Each leg frame of a spray drone has one of these, joining its front and rear legs and carrying one side of the tank. The legs are 18 mm aluminium tubes in one plane with the rail; their axes cross the rail's axis 195.8 mm either side of its middle and lean 19.5 degrees towards each other going up, and two tank clamps, 15 mm long and bored for an 18 mm coated tube, grip it 68 mm either side of the middle. Each clamp pulls down with up to 75 N in flight, in a hard landing each also holds the rail back sideways with an estimated 780 N while the legs push outward, fertiliser spray is constant, and 800 a year are wanted.

The clamps fix the outside at 18 mm, so only the wall is free. I take 1.5 mm in 6061. In flight 75 N x 128 mm = 9.6 N m, or 32 MPa at a section modulus of 296 mm³. In the landing 780 N x 128 mm = 100 N m is shared between the rail's middle and its ends. An even share gives about 170 MPa, which a drop test must confirm.

Tube is sawn to length and each end is coped to the 18 mm leg at 19.5 degrees, so that it sits closely for welding. The tips are cut off 4 mm short of the leg's axis, which removes the thin horns that would burn away.

A 3 mm hole 150 mm from the middle lets the air out during welding. It lies between a tank clamp and a leg, where nothing covers it. Welding softens 6061, so the rail is treated to T6 together with its leg frame, then powder coated. Left open, the 3 mm hole would let in fertiliser spray, which would eat the bare inside of the 1.5 mm wall. So I have it filled with neutral-cure silicone once the coated rail is dry inside; until then, water from the quench and the wash can leave through it.

CAD program (CadQuery, mm):

```python
"""Side rail. X runs along it from its middle, Y up the plane of the legs, and Z out of that plane, away from the tank."""

from math import cos, radians, tan
import cadquery as cq

LEG_D = 18
RAIL_WALL = 1.5
SPLAY, RAKE = 24, 19.5
RAIL_Z = 276
SKID_CORNER = 296
RAIL_VENT_D, RAIL_VENT_X = 3, 150  # lets the air out while the rail is welded; filled with neutral-cure silicone once the coated rail is dry inside
COPE_LAND = 4  # the rail ends this short of the leg's axis
FOOT_D = 35
SKID_Z = FOOT_D / 2
RAIL_H = (RAIL_Z - SKID_Z) / cos(radians(SPLAY))
RAIL_HALF = SKID_CORNER - RAIL_H * tan(radians(RAKE))

rail = (
    cq.Workplane("YZ", origin=(-(RAIL_HALF + LEG_D), 0, 0))
    .circle(LEG_D / 2)
    .circle(LEG_D / 2 - RAIL_WALL)
    .extrude(2 * (RAIL_HALF + LEG_D))
)
for end in (1, -1):
    cope = (
        cq.Workplane("XZ")
        .cylinder(3 * LEG_D, LEG_D / 2)
        .union(
            cq.Workplane("XY")
            .box(2 * LEG_D, 3 * LEG_D, 2 * LEG_D)
            .translate((end * (LEG_D - COPE_LAND), 0, 0))
        )
        .rotate((0, 0, 0), (0, 0, 1), end * RAKE)
        .translate((end * RAIL_HALF, 0, 0))
    )
    rail = rail.cut(cope)

vent = cq.Workplane("XY").center(RAIL_VENT_X, 0).circle(RAIL_VENT_D / 2).extrude(-LEG_D)
rail = rail.cut(vent)

result = rail
```
